Design the wall that carries the small secondary mirror of a cold infrared telescope. The mirror hangs through it into the housing.

- Datum: middle of the front outer edge; x across, y rearward along the outer face. The rear edge is at y = 199.
- Side walls stand 560 mm apart. Their M6 screws come in at y = 40, 120 and 170, and 5 mm dowels at 75 and 145, all 10 mm below the outer face.
- The wall in front slopes 20 degrees more steeply, the one behind 11 degrees less. Both are 20 mm thick, and the joints must keep light out.
- Mirror body: 126 x 134 mm, corners 60 mm, centred at (0, 86). It rests on 16 mm discs at (103, 14), (103, 158) and (-135, 86), held by M5 screws, with 5 mm dowels at (±107, 86).
- A black cloth boot, drawn tight round the mirror and glued to the outer face round the window, shuts the gap between them against light.
- M3 screws in the outer face hold two buttons for taping blankets on, at (192, 9) and (-192, 130), and four cable clips, at (±192, 68) and (±262, 130).
- Mirror up to 3 kg, at 15 g.
- The mirror, of aluminium, must stay in focus when cooled to about 80 K.
- One a year.

Focus decides the material: the wall is of aluminium, like the mirror, so both shrink together. It is milled from plate and painted black, but left bare round the window, where the boot is glued.

It is 20 mm thick to match its neighbours. Its ends are mitred at 10 and 5.5 degrees, half of each turn, so the joints close without a step. The window is 1 mm larger than the mirror all round.

A band 246 mm wide across the middle stays solid, because the window, both dowels and two of the three screws lie in it. The third screw, at x = -135, falls outside and gets a 24 mm boss of its own. At 15 g the mirror pulls with 3 x 147 = 440 N, little for three M5 threads.

Outside that band, pockets 17 mm deep leave a 3 mm skin and 4 mm ribs. They open outward, so the face toward the light stays plain.

CAD program (FreeCAD, mm):

```python
"""Roof."""

import math
import FreeCAD as App
import Part
from FreeCAD import Vector

PROFILE = [(-400, 0), (-400, 362), (-195, 486), (0, 524), (420, 524), (420, 170), (0, 0)]
HOUSING_W = 600
WALL_T = 20
SKIN, RIB, POCKET_R, BORDER = 3, 4, 10, 26
WALL_W = HOUSING_W - 2 * WALL_T
RIBS_X = [64 * k for k in range(-3, 4)]
WALL_SCREWS_AT = (40, 120, 170)
WALL_DOWELS_AT = (75, 145)
SECONDARY_AT = (-100, 470)
MIRROR_SIZE = (126, 134, 60)
SECONDARY_PLATE = (230, 168, 6)
SECONDARY_TABS, SECONDARY_DOWELS_AT = [(103, -72), (103, 72), (-135, 0)], [(-107, 0), (107, 0)]
TAB_W = 24
PITCH = {3: 0.5, 5: 0.8, 6: 1}
TIGHT = -0.02
SIDES = (-1, 1)


def tan(degrees):
    return math.tan(math.radians(degrees))


def heading(a, b):
    return math.degrees(math.atan2(b[1] - a[1], b[0] - a[0]))


EDGES = list(zip(PROFILE, PROFILE[1:] + PROFILE[:1]))
SLOPE, ROOF, DECK = 1, 2, 3
length = math.dist(*EDGES[ROOF])
ROOF_RIBS_Y = (length / 3 + 2, 2 * length / 3 - 2)

# The roof lies with x across the telescope, y up the roof from its front edge, z outward
(ROOF_Y, ROOF_Z), (END_Y, END_Z) = EDGES[ROOF]
MIRROR_Y = ((SECONDARY_AT[0] - ROOF_Y) * (END_Y - ROOF_Y) + (SECONDARY_AT[1] - ROOF_Z) * (END_Z - ROOF_Z)) / length - 4


def mirrored(points):
    return [(s * x, y) for s in SIDES for x, y in points]


def sink(points, d, depth):
    """Holes down from the outer face."""
    return [Part.makeCylinder(d / 2, depth, Vector(x, y, 0), Vector(0, 0, -1)) for x, y in points]


def sink_ends(at, d, depth):
    """Holes into both ends of the wall, at half its thickness."""
    return [Part.makeCylinder(d / 2, depth, Vector(s * WALL_W / 2, y, -WALL_T / 2), Vector(-s, 0, 0)) for s in SIDES for y in at]


def arc(x, y, radius, start, end):
    return Part.makeCircle(radius, Vector(x, y, 0), Vector(0, 0, 1), start, end)


def lines_between(arcs):
    """Lines from the end of each arc to the start of the next."""
    return [Part.makeLine(a.valueAt(a.LastParameter), b.valueAt(b.FirstParameter)) for a, b in zip(arcs, arcs[1:])]


def layer(edges, z0, z1):
    """Extrudes a closed outline between two heights."""
    face = Part.Face(Part.Wire(Part.sortEdges(edges)[0]))
    face.translate(Vector(0, 0, z0))
    return face.extrude(Vector(0, 0, z1 - z0))


def oblong(x0, x1, y0, y1, radius):
    """The outline of a rectangle with rounded corners."""
    arcs = [arc(x1 - radius, y1 - radius, radius, 0, 90),
            arc(x0 + radius, y1 - radius, radius, 90, 180),
            arc(x0 + radius, y0 + radius, radius, 180, 270),
            arc(x1 - radius, y0 + radius, radius, 270, 360)]
    return arcs + lines_between(arcs + arcs[:1])


def pocket_round_boss(x0, x1, y0, y1, boss, boss_r, radius):
    """The outline of a pocket whose lower right corner makes way for a boss."""
    bx, by = boss
    left, right, low, high = x0 + radius, x1 - radius, y0 + radius, y1 - radius
    reach = boss_r + radius
    ax = bx - math.sqrt(reach ** 2 - (low - by) ** 2)
    cy = by + math.sqrt(reach ** 2 - (right - bx) ** 2)
    arcs = [arc(right, cy, radius, heading((right, cy), boss), 0),
            arc(right, high, radius, 0, 90),
            arc(left, high, radius, 90, 180),
            arc(left, low, radius, 180, 270),
            arc(ax, low, radius, -90, heading((ax, low), boss))]
    round_boss = arc(bx, by, boss_r, heading(boss, (right, cy)), heading(boss, (ax, low)) % 360)
    return arcs + lines_between(arcs) + [round_boss]


# The wall, with its inner face cut back to mitre with its neighbours
start = (heading(*EDGES[SLOPE]) - heading(*EDGES[ROOF])) / 2
end = (heading(*EDGES[ROOF]) - heading(*EDGES[DECK])) / 2
section = [(0, 0), (length, 0), (length - WALL_T * tan(end), -WALL_T), (WALL_T * tan(start), -WALL_T), (0, 0)]
wall = Part.Face(Part.makePolygon([Vector(-WALL_W / 2, y, z) for y, z in section])).extrude(Vector(WALL_W, 0, 0))

# The round-cornered pockets that ribs and solid pads leave of the field
field_x = WALL_W / 2 - BORDER
pad_x = (SECONDARY_PLATE[0] + 16) / 2
columns = [(-field_x, RIBS_X[0] - RIB / 2), (RIBS_X[0] + RIB / 2, -pad_x),
           (pad_x, RIBS_X[6] - RIB / 2), (RIBS_X[6] + RIB / 2, field_x)]
rows = [(12, ROOF_RIBS_Y[0] - RIB / 2), (ROOF_RIBS_Y[0] + RIB / 2, ROOF_RIBS_Y[1] - RIB / 2),
        (ROOF_RIBS_Y[1] + RIB / 2, length - 12)]
secondary_screws = [(x, MIRROR_Y + y) for x, y in SECONDARY_TABS]
outlines = [oblong(*column, *row, POCKET_R) for column in columns for row in rows if (column, row) != (columns[1], rows[1])]
outlines.append(pocket_round_boss(*columns[1], *rows[1], secondary_screws[2], TAB_W / 2, POCKET_R))
cuts = [layer(outline, SKIN - WALL_T, 0) for outline in outlines]

# The opening for the secondary mirror
width, depth, radius = MIRROR_SIZE
cuts.append(layer(oblong(-width / 2 - 1, width / 2 + 1, MIRROR_Y - depth / 2 - 1, MIRROR_Y + depth / 2 + 1, radius + 1), -WALL_T, 0))

# Tapped holes end two pitches past the screws' tips
cuts += sink_ends(WALL_SCREWS_AT, 6, 12 + 2 * PITCH[6])
cuts += sink_ends(WALL_DOWELS_AT, 5 + TIGHT, 16 / 2 + 2)
cuts += sink(secondary_screws, 5, 12 + 2 * PITCH[5])
cuts += sink([(x, MIRROR_Y + y) for x, y in SECONDARY_DOWELS_AT], 5 + TIGHT, 16 / 2 + 2)
cuts += sink([(RIBS_X[6], 9), (RIBS_X[0], ROOF_RIBS_Y[1])], 3, 5 + 2 * PITCH[3])  # buttons
cuts += sink(mirrored([(RIBS_X[6], ROOF_RIBS_Y[0]), (262, ROOF_RIBS_Y[1])]), 3, 7 + 2 * PITCH[3])  # clips

result = wall.cut(cuts)
Part.show(result)
```
